The base of a prosthetic thumb swings on an axle and is locked by a sliding rod. This part sits on the axle and takes the rod. Datum: axle axis at (0, 0), seen along it from the wrist; the rod slides in x.
- Axle: milled hexagon, 6.0 mm across flats, with two corners on the x axis in the first locked position; the part must slide on without force.
- It stands between two cheeks 5 mm apart, over a floor 7 mm below the axis.
- Rod: steel, 2.5 mm wide along the axle, from y −4.3 to −6.3, its upper front edge chamfered 0.5 mm. Its tip is at x −2.45 when locked and x −5.25 when drawn back.
- Four locked positions, 30° apart; from the first, the axle turns counter-clockwise. Drawn back, the rod must leave the thumb free to swing.
- Locked, it holds 0.87 N m either way.
- 50 a year, set by hand several times a day.

The drawn-back rod sets the outside. Even without the chamfer, its nearest corner would then be √(5.25² + 4.3²) = 6.8 mm from the axis, so a drum of 6.5 mm radius swings past it. At 4.6 mm wide it turns freely between the cheeks.

Each position is a square notch with its corner at (−2.4, −4.25), 0.05 mm off the rod on both faces. One face meets the rod's top and the other its tip, so a single rod locks both ways. On the tip, 870/5.4 = 161 N presses on about 3.1 mm², some 52 MPa. Free-cutting brass bears that and slides well on steel. The notch's corner is rounded by 0.5 mm, which ends 0.05 mm short of the chamfer's edges, so the rod bears on the flats. A rounding of 0.8 mm would clear the chamfer by only 0.01 mm at rest. Under load the chamfer's edges would meet it before the flat faces meet, and the force would then stand square to the rounding. On the tip's edge it would pass only 3.8 mm from the axis, and some 870/3.8 = 229 N would dent the brass; the other way, on the top's edge, the arm would be shorter still.

At 30° steps the notches nearly meet: the teeth between them are only about 0.3 mm wide at the rim and widen inwards.

The disc is turned from bar, the notches are milled, and the hexagon is broached 0.06 mm over the axle's flats. That lets it slide on, and costs a little free turn.

The part in FreeCAD (millimetres):

```python
"""Lock drum. Seen from the wrist; one notch for each place of the thumb."""

import math
import FreeCAD as App
import Part
from FreeCAD import Vector

HEX_PLAY = 0.06
CMC_SWING = 90
CMC_STEP = 30
DRUM_R, DRUM_W, DRUM_HEX, NOTCH_CORNER, NOTCH_R = 6.5, 4.6, 6, (-2.4, -4.25), 0.5  # the rounding is no larger than the rod's chamfer, so that the flats meet first


def polar(r, degrees):
    return r * math.cos(math.radians(degrees)), r * math.sin(math.radians(degrees))


def hexagon(across):
    points = [Vector(*polar(across / math.sqrt(3), 60 * k), -DRUM_W / 2) for k in range(6)]
    return Part.Face(Part.makePolygon(points + points[:1]))


x, y = NOTCH_CORNER
axis = Vector(0, 0, 1)

# the seam of the cylinder lies in the first notch
drum = Part.makeCylinder(DRUM_R, DRUM_W, Vector(0, 0, -DRUM_W / 2)).rotated(Vector(), axis, -120)

notch = Part.makeBox(x + DRUM_R, y + DRUM_R + 1, DRUM_W, Vector(-DRUM_R, -DRUM_R - 1, -DRUM_W / 2))
corner = [e for e in notch.Edges if e.CenterOfMass.distanceToPoint(Vector(x, y, 0)) < 1e-4]
notch = notch.makeFillet(NOTCH_R, corner)
for angle in range(0, CMC_SWING + 1, CMC_STEP):
    drum = drum.cut(notch.rotated(Vector(), axis, -angle))

result = drum.cut(hexagon(DRUM_HEX + HEX_PLAY).extrude(Vector(0, 0, DRUM_W)))
Part.show(result)
```
